An outdoor electronics cabinet has its front, floor and rear folded from one sheet of 3 mm aluminium, with 20 mm lips turned in at the top. Please design the left wall that closes it.

Lengths run rearward from the vehicle's steering axis, heights from the ground. The wall reaches from -165 to 715 and from 1098.9 to 1387.9. The lid's foam gasket, 6 mm wide, runs round the top, 9 mm in from the outer faces.

- A 16-way cable plate is centred at 630, height 1277. Its ways fill a 104 mm square, and its two M5 screws are 62 mm to front and rear.
- An M16 socket sits at -134, height 1328.
- A gas spring for the lid pushes with 250 N on a boss at 347, height 1251, 36 mm inside the wall.

Rain and hosing must stay out. One cabinet is built.

The wall has to weld to an aluminium body and carry its share of the gasket, so it is the same sheet: 3.04 mm 5052, laser cut with all openings and folded once.

The fold turns a 20 mm lip inward along the top. Past the bend about 14 mm of it is flat, and the gasket lies within that, from 9 to 15 mm. The lip is 839 mm long and ends 0.5 mm short of the body's own lips. Beyond its ends the wall stops 6 mm below the top, which leaves a slot 3 mm high and about 17 mm long under each of the body's lips, outside the gasket. The weld must fill these slots as well as the 0.5 mm joints; it then closes both corners to one level frame. The lower corners are rounded to 6 mm, which follows the outside of the body's bends.

A 104 mm square opening takes the cable plate, with 5.5 mm holes for its screws. The socket has a 16.3 mm hole. The gas spring's 250 N at 36 mm makes only 9 N m, so the plain sheet carries the boss, which is welded on inside and needs no hole through the wall.

The model, in CadQuery:

```python
"""Cabinet side left."""

import cadquery as cq

CLEAR = {3: 3.4, 4: 4.5, 5: 5.5, 6: 6.6, 8: 9, 10: 11, 12: 13.5}
SHEET = 3.04
TUBE = 88.9
FRAME_Z = 1010
FRAME_TOP = FRAME_Z + TUBE
NOSE_W = 1040
NOSE_Y = -165
CAB_D = 880
CAB_H = 289
CAB_LIP = 20
CAB_REAR = NOSE_Y + CAB_D
CAB_TOP = FRAME_TOP + CAB_H
ENTRY_Y = 630
ENTRY_Z = 1277
ENTRY_PITCH = 26
RELEASE_AT = (NOSE_W / 2, -134, 1328)
PANEL_HOLE = 16.3

x, bend = NOSE_W / 2, 2 * SHEET
wall_top = CAB_TOP - bend

wall = (
    cq.Workplane("YZ", origin=(x - SHEET, 0, 0))
    .moveTo((NOSE_Y + CAB_REAR) / 2, (FRAME_TOP + wall_top) / 2)
    .rect(CAB_D, wall_top - FRAME_TOP)
    .moveTo(ENTRY_Y, ENTRY_Z)
    .rect(4 * ENTRY_PITCH, 4 * ENTRY_PITCH)
    .pushPoints([(ENTRY_Y + y * (2 * ENTRY_PITCH + 10), ENTRY_Z) for y in (-1, 1)])
    .circle(CLEAR[5] / 2)
    .pushPoints([RELEASE_AT[1:]])
    .circle(PANEL_HOLE / 2)
    .extrude(SHEET)
    .edges("|X and <Z")
    .fillet(bend)
)

# the inside radius of the bend is one thickness
lip = (
    cq.Workplane("XZ", origin=(0, NOSE_Y + CAB_LIP + 0.5, 0))
    .moveTo(x, CAB_TOP - 30)
    .lineTo(x, wall_top)
    .tangentArcPoint((-bend, bend), relative=True)
    .lineTo(x - CAB_LIP, CAB_TOP)
    .lineTo(x - CAB_LIP, CAB_TOP - SHEET)
    .lineTo(x - bend, CAB_TOP - SHEET)
    .tangentArcPoint((SHEET, -SHEET), relative=True)
    .lineTo(x - SHEET, CAB_TOP - 30)
    .close()
    .extrude(-(CAB_D - 2 * CAB_LIP - 1))
)

result = wall.union(lip)
```
